Welders bring their own torches. This holder must grip any straight round neck from 16 to 25 mm, by hand and without loose inserts, and let it slide up or down for setting.

It bolts by its flat back to an insulating plate 42 mm wide and 30 mm high. Taking the middle of your part's lower back edge as datum, two M5 screws arrive 11 mm each side and 11 mm up, and reach 8 mm into it. The plate extends 4 mm below the datum. The neck runs parallel to the back.

The torch and its hose weigh 3 kg and are swung from side to side about once a second. The neck gets hot and may be live, so the part the hand touches must not conduct. 300 a year, with spatter all round.

A vee with one screw opposite holds every diameter between two lines and the screw's tip, and needs no inserts. I mill it from a 6061-T6 block, 38 mm wide, 44 mm deep and 53 mm high. The height gives the neck a long seat against the swinging, and aluminium carries heat away.

The opening is a 26 mm round running into a 90-degree vee toward the back. The vee's bottom has a 7.5 mm radius, just under the 8 mm radius of the thinnest neck, so even that neck rests on the flanks. Behind it 7.7 mm of metal remains.

An M8 thread through the 8 mm front wall, 24 mm up, takes a screw with a plastic star knob. A 16 mm neck's front lies about 20 mm behind the front face, so a 25 mm stud reaches it.

The M5 threads are 9.5 mm deep, beside the vee where the metal is thickest. The width leaves 2 mm of insulating plate on each side.

The part in CadQuery (millimetres):

```python
"""Torch clamp. Its back lies on y = 0, its underside on z = 0."""

import math

import cadquery as cq

METRIC = {5: (0.8, 5.5, 8.5, 4)}
arm_foot = 22
torch_w = 38
torch_l = 44
torch_h = 53
torch_bore = 26
torch_y = 23
torch_screw = 11
torch_knob_z = 24


def tapped(body, plane, points, m, depth):
    """Blind threads, with the core hole three pitches deeper."""
    pitch = METRIC[m][0]
    body = body.copyWorkplane(plane).pushPoints(points).hole(m, depth)
    return body.copyWorkplane(plane).pushPoints(points).hole(round(m - pitch, 1), depth + 3 * pitch)


w, r = torch_w / 2, torch_bore / 2
clamp = (
    cq.Workplane("XY")
    .box(torch_w, torch_l, torch_h, centered=(True, False, False))
    .edges("|Y and <Z")
    .fillet(3)
    .edges("|Y and >Z")
    .fillet(w - 0.5)
)

s = r / math.sqrt(2)
vee = (
    cq.Workplane("XY", origin=(0, torch_y, 0))
    .moveTo(-s, -s)
    .threePointArc((0, r), (s, -s))
    .lineTo(0, -2 * s)
    .close()
    .extrude(torch_h)
    .edges(cq.selectors.NearestToPointSelector((0, torch_y - 2 * s, torch_h / 2)))
    .fillet(7.5)
)
clamp = clamp.cut(vee)

clamp = tapped(clamp, cq.Workplane("XZ"), [(x, arm_foot / 2) for x in (-torch_screw, torch_screw)], 5, 9.5)
clamp = (
    clamp.copyWorkplane(cq.Workplane("ZX", origin=(0, torch_l, torch_knob_z)))
    .pushPoints([(0, 0)])
    .hole(8, torch_l - torch_y)
)

result = clamp
```
